Customers get a suction tool for small cartons with their robot arm, and this is its carrier. Its datum is the centre of the robot's flange, on the mounting face.

The flange is 56 mm across, with a 19.98 mm pilot 3 mm long. Four M4 screws come down through it on a 42 mm circle at 45° and reach 4.2 mm below the face. A 4 mm dowel stands at (0, 21) and also ends 4 mm below.

Three 30 mm suction cups hang below on M5 stems, each with a 20 x 10 mm washer on top. Their usual places are (-12, -80), (54, -76) and (20, -36), but cartons differ, so each must have at least 10 mm of travel along one direction without new holes.

The load is 30 N in all. The arm pays for every gram. 1,000 a year.

A flat plate does it, so the laser cuts the outline from 4 mm 6061. It is L-shaped, 86 x 134 mm, with metal only under the flange and the cups. If all 30 N hung at the outer cups, the neck beside the flange would bend under 30 x 52 = 1.6 N m. Across 46 mm of width that is about 13 MPa.

The cups sit in slots 5.5 mm wide. One cup moves 15 mm either way. The one next to the flange moves 8 mm away from it but only 2.3 toward it, where its washer, lying along the slot, meets the flange's rim. That is 10.3 mm in all, just over the 10 asked. The outer one moves 28 mm inward, and a fourth slot gives it a second row. A rectangular window takes some weight out between them.

The laser is not close enough for the fits. The pilot bore, the dowel's slot and four M4 threads are finished in one set-up on the mill. The slot is 4.02 across and 1 mm longer toward the centre, so it fixes the angle and lets the pilot alone fix the position.

CAD program (OpenSCAD, mm):

```openscad
// Tool plate.

$fn = 96;
eps = 0.01;

PLAY = 0.02;
CLEARANCE = 5.5;  // for M5
// the length that a dowel has to spare in its slot, and its lead-in
DOWEL_FLOAT = 1;
DOWEL_MOUTH = 0.3;
TOOL_PCD = 42;
TOOL_PILOT = 20;
TOOL_T = 4;
TOOL_DOWEL = [4, [0, 21]];
CUPS = [[-12, -80], [54, -76], [20, -36]];

function polar(r, angle, at = [0, 0]) = at + r * [cos(angle), sin(angle)];

function ring_of(d, count, start = 0) =
    [for (k = [0 : count - 1]) polar(d / 2, start + 360 * k / count)];

function unit(v) = v / norm(v);

// The arc that rounds the corner at here, between the points before and after it.
function corner(before, here, after, r) =
    let (
        a = unit(here - before),
        b = unit(after - here),
        turn = sign(cross(a, b)),
        sweep = acos(a * b),
        centre = here + unit(b - a) * r / sqrt((1 + a * b) / 2),
        start = atan2(a[1], a[0]) - 90 * turn,
        steps = max(1, round($fn * sweep / 360))
    )
    [for (i = [0 : steps]) polar(r, start + turn * sweep * i / steps, centre)];

// A polygon with rounded corners (x, y, r).
module rounded(points) {
    n = len(points);
    xy = [for (p = points) [p[0], p[1]]];
    polygon([
        for (k = [0 : n - 1])
            each corner(xy[(k + n - 1) % n], xy[k], xy[(k + 1) % n], points[k][2])
    ]);
}

// A slot whose ends' centres lie length apart; the child is the shape of an end.
module slot(at, length, angle = 0) {
    hull()
        for (way = [-1, 1])
            translate(polar(way * length / 2, angle, at))
                children();
}

// For the second of two locators: close across, and long toward the first, so that their distance may stray.
module dowel_slot(at, toward, d) {
    r = (d + PLAY) / 2;
    angle = atan2(toward[1] - at[1], toward[0] - at[0]);

    slot(at, DOWEL_FLOAT, angle)
        translate([0, 0, -TOOL_T - eps])
            cylinder(h = TOOL_T + 2 * eps, r = r);

    // lead-in
    slot(at, DOWEL_FLOAT, angle)
        translate([0, 0, -DOWEL_MOUTH - eps])
            cylinder(h = DOWEL_MOUTH + 2 * eps, r1 = r - eps, r2 = r + DOWEL_MOUTH + eps);
}

module profile() {
    difference() {
        rounded([
            [-24, 28, 10], [-24, -106, 2], [62, -106, 2],
            [62, -62, 2], [28, -62, 8], [28, 28, 10]
        ]);
        circle(d = TOOL_PILOT);
        rounded([[0, -98, 2], [14, -98, 2], [14, -58, 2], [0, -58, 2]]);

        for (s = [
            [CUPS[0], 30, 90],
            [CUPS[1] - [14, 0], 28, 0],
            [CUPS[1] - [14, 16], 28, 0],
            [CUPS[2], 16, 90]
        ])
            slot(s[0], s[1], s[2])
                circle(d = CLEARANCE);

        for (p = ring_of(TOOL_PCD, 4, 45))
            translate(p)
                circle(d = 4);
    }
}

module plate() {
    difference() {
        translate([0, 0, -TOOL_T])
            linear_extrude(height = TOOL_T)
                profile();
        dowel_slot(TOOL_DOWEL[1], [0, 0], TOOL_DOWEL[0]);
    }
}

plate();
```
